Here is the half of a kart's driver pulley that closes on the belt. Datum: the flat middle of its belt face.

- It is fixed to a steel sleeve with a 37 mm nose, 3 mm long.
- The belt's flank slopes 18°, away from the datum as the radius grows. Its cords run out to 54.2 mm radius.
- Four weights slide outward on the sheave's back, along its slope. Each straddles a steel fin, 2.5 mm thick, at 0, 90, 180 and 270°. The fins are to be welded on, each by three nibs at radii of 24.5, 33 and 42 mm.
- A drum of 120 mm inside diameter surrounds the rim.

The weights push with up to 1,600 N at 3,600 rpm. The belt wears on any break in its face. Dry running; 50,000 a year.

The weights push on the back while the belt resists on one side, so the sheet is 3 mm S355. It is drawn to an 18° cone starting at 21 mm radius. The rim is 118 mm across, 1 mm clear of the drum all round, and the straight face reaches about 55.5 mm, past the cords. A 4.2 mm lip stiffens the edge.

The fins must be located without breaking the belt's face, so twelve dimples are coined in the back, 0.8 mm deep and 4 mm wide at the top. They place the nibs for projection welding and leave the front whole.

The centre hole is 37.08 mm, close enough on the nose for a laser weld. After welding, the sheave is zinc plated. A PTFE film goes on the back, where the weights slide; the belt's side is masked, because it needs grip.

The part in CadQuery (millimetres):

```python
"""Driver moving sheave."""

from math import hypot, radians, tan
import cadquery as cq

sheet = 2
corner = 4
stout = 3  # this sheave's sheet, thick because the weights push on it; the 2 above only enters the bend radii
steep = tan(radians(18))
driver_r = 59
driver_flat = 21
sleeve_nose = 37
nose_hole = sleeve_nose + 0.08  # a laser weld wants a close fit
nib_places = (24.5, 33, 42)
dimple_d, dimple_floor, dimple_depth = 4, 2.7, 0.8  # coined in the sheave's back, they locate the nibs
weight_angles = (0, 90, 180, 270)
lip = 4.2


def sheave_back(r):
    return (r - driver_flat) * steep + stout * hypot(1, steep) + 0.02


def on_back(r):
    """A place on the sheave's back: x points up its slope, and z out of the metal."""
    return cq.Plane(origin=(r, 0, sheave_back(r)), xDir=(1, 0, steep), normal=(-steep, 0, 1)).location


hole = nose_hole
edge = (driver_r - driver_flat) * steep
slope_wall = stout * hypot(1, steep)  # the sheet's thickness along z on the slope

# corners of the front and the back of the sheet, as (r, z)
front_flat = (driver_flat, 0)
front_rim = (driver_r, edge)
back_rim = (driver_r - stout, edge - stout * steep + slope_wall)
back_flat = (driver_flat - (slope_wall - stout) / steep, stout)

profile = cq.Sketch().polygon(
    [
        (hole / 2, 0),
        front_flat,
        front_rim,
        (driver_r, edge + lip),
        (driver_r - stout, edge + lip),
        back_rim,
        back_flat,
        (hole / 2, stout),
        (hole / 2, 0),
    ]
)
for (r, z), radius in (
    (front_flat, corner + sheet),
    (front_rim, corner + stout - sheet),
    (back_rim, corner - sheet),
    (back_flat, corner + sheet - stout),
):
    profile = profile.reset().vertices(cq.selectors.NearestToPointSelector((r, z, 0))).fillet(radius)

sheave = cq.Workplane("XZ").placeSketch(profile.reset()).revolve(360, (0, 0, 0), (0, 1, 0))

dimple = (
    cq.Workplane("XZ")
    .polyline([(0, -dimple_depth), (dimple_floor / 2, -dimple_depth), (dimple_d / 2, 0), (0, 0)])
    .close()
    .revolve(360, (0, 0, 0), (0, 1, 0))
)
for r in nib_places:
    placed = cq.Workplane(obj=dimple.val().moved(on_back(r)))
    for angle in weight_angles:
        sheave = sheave.cut(placed.rotate((0, 0, 0), (0, 0, 1), angle))

result = sheave
```
